- A small spinning orbiter has a plug fitting on one side. Something opposite must balance it.
- Fitting: 40 g with its nut and plug, plus about 5 g of leads, centred about 145 mm from the spin axis and 36 mm above the orbiter's underside.
- Place for the balance: the inner face of the opposite skin panel, flat aluminium 1 mm thick, sloping 42° from the spin axis. At 38 mm height its outer face is 147 mm from the axis.
- The free flat there is over 100 mm wide.
- The skin must not be pierced.
- Launch: 15 g along the axis.
- One a year.

The fitting and its leads make 45 g at 145 mm. A weight inside the opposite skin sits at almost the same radius, so it needs almost the same mass.

Stainless steel 304 is dense enough to stay thin and needs no coat. A disc 38 mm across and 5 mm thick has 5.67 cm³, or 45 g. Its centre lies about 144 mm from the axis, so the two moments nearly cancel. The rest is left to the final balancing.

The skin may not be pierced, so the disc is bonded. Its flat face offers 1,134 mm². At 15 g it pulls with 6.6 N, which is under 0.01 MPa in the adhesive. A plain round has no corners where the bond would start to peel, and is laser-cut from 5 mm plate.

CAD program (CadQuery, mm):

```python
"""Orbiter trim weight."""

import cadquery as cq

ORBITER_TRIM = (38, 5)


def dowel(d, length):
    return cq.Workplane("XY").circle(d / 2).extrude(length)


def make_orbiter_trim():
    return dowel(*ORBITER_TRIM)


result = make_orbiter_trim()
```
